Needed: the strip of a machine cabinet's front between the table top and the door below it. Heights are down from the table top, depths back from the cabinet's front face, lengths from the left wall's inner face.

- Fills the front from 0 to 164 down. The door's top edge is at 166.
- Runs from the left wall to the console's front panel at 1,038.5, and is welded to both.
- Two girder ends, 40 wide, meet it 1.5 mm behind the front face, from 96 to 156 down, centred at 38.5 and 933.5. It's welded to them.
- Two door hooks, 4 mm plates reaching from 12 to 38 deep, are welded under it at 212.5 and 1,029.5. The door weighs 65 N and hangs 22 mm deep.
- The flat end plate of a bellows is glued to its back at the upper edge, from 977 to 1,037.5 along. It reaches from 1 above the table top to 9 down.
- Visible, painted, indoors. 120 a year.

The band closes a gap and gives the door's hooks something to hang from, so a single angle of sheet does both. It's 1.5 mm DC01, laser-cut and bent once with a 2 mm inside radius. The girders stand 1.5 mm back, so this thickness puts the face flush with the cabinet front.

The upright leg is 164 mm tall, which leaves 2 mm over the door. The lower leg turns back 40 mm, 2 mm past the hooks, so their whole top edge can be welded to it. It also stiffens the long lower edge and passes 6.5 mm under the girders.

Each hook puts 33 N on that leg, 22 mm from the front. Over a 40 mm width of sheet that is 726 / 15 = 48 MPa at the bend, well within soft steel. The upper edge stays plain.

The model, in build123d:

```python
"""Front band. x runs from the left wall's outer face, 1.5 before its inner face; y runs back from the cabinet's front face; z runs up from the ground, with the table top at 850."""

from build123d import *

UP = (0, 0, 1)
RIGHT = (1, 0, 0)
BACK = (0, 1, 0)
TABLE_Z = 850
BAY_X = 1040  # where the console bay begins
SKIN = 1.5
BEND_R = 2
DOOR_TOP = 684
DOOR_GAP = 2
HOOK = (12, 38, 636, 4)


def prism(sketch, axis, ends, mode=Mode.ADD):
    """A sketch in (y, z), (x, z) or (x, y), extruded along x, y or z between the two ends."""
    plane, way = {"x": (Plane.YZ, RIGHT), "y": (Plane.XZ, BACK), "z": (Plane.XY, UP)}[axis]
    extrude(Pos(Vector(way) * min(ends)) * (plane * sketch), amount=abs(ends[1] - ends[0]), dir=way, mode=mode)


def outline(*points):
    """A polygon; a third number rounds that corner."""
    with BuildSketch() as shape:
        Polygon(*[p[:2] for p in points], align=None)
        for p in points:
            if len(p) > 2:
                fillet(shape.vertices().sort_by_distance((*p[:2], 0))[0], p[2])
    return shape.sketch


def folded(points, t=SKIN, radius=BEND_R):
    """Section of a folded sheet that lies to the left of the points; a third number is that bend's inside radius."""
    line = [Vector(*p[:2]) for p in points]
    ways = [(b - a).normalized() for a, b in zip(line, line[1:])]
    lefts = [Vector(-w.Y, w.X) for w in ways]
    mitres = [lefts[0], *((a + b) / (1 + a.dot(b)) for a, b in zip(lefts, lefts[1:])), lefts[-1]]
    near, far = [(p.X, p.Y) for p in line], [((p + m * t).X, (p + m * t).Y) for p, m in zip(line, mitres)]
    for k in range(1, len(line) - 1):
        r = points[k][2] if len(points[k]) > 2 else radius
        outer = ways[k - 1].cross(ways[k]).Z > 0
        near[k], far[k] = (*near[k], r + t * outer), (*far[k], r + t * (not outer))
    return outline(*near, *far[::-1])


low = DOOR_TOP + DOOR_GAP
with BuildPart() as sheet:
    prism(folded([(0, TABLE_Z), (0, low), (HOOK[1] + 2, low)]), "x", (SKIN, BAY_X))

result = sheet.part
```
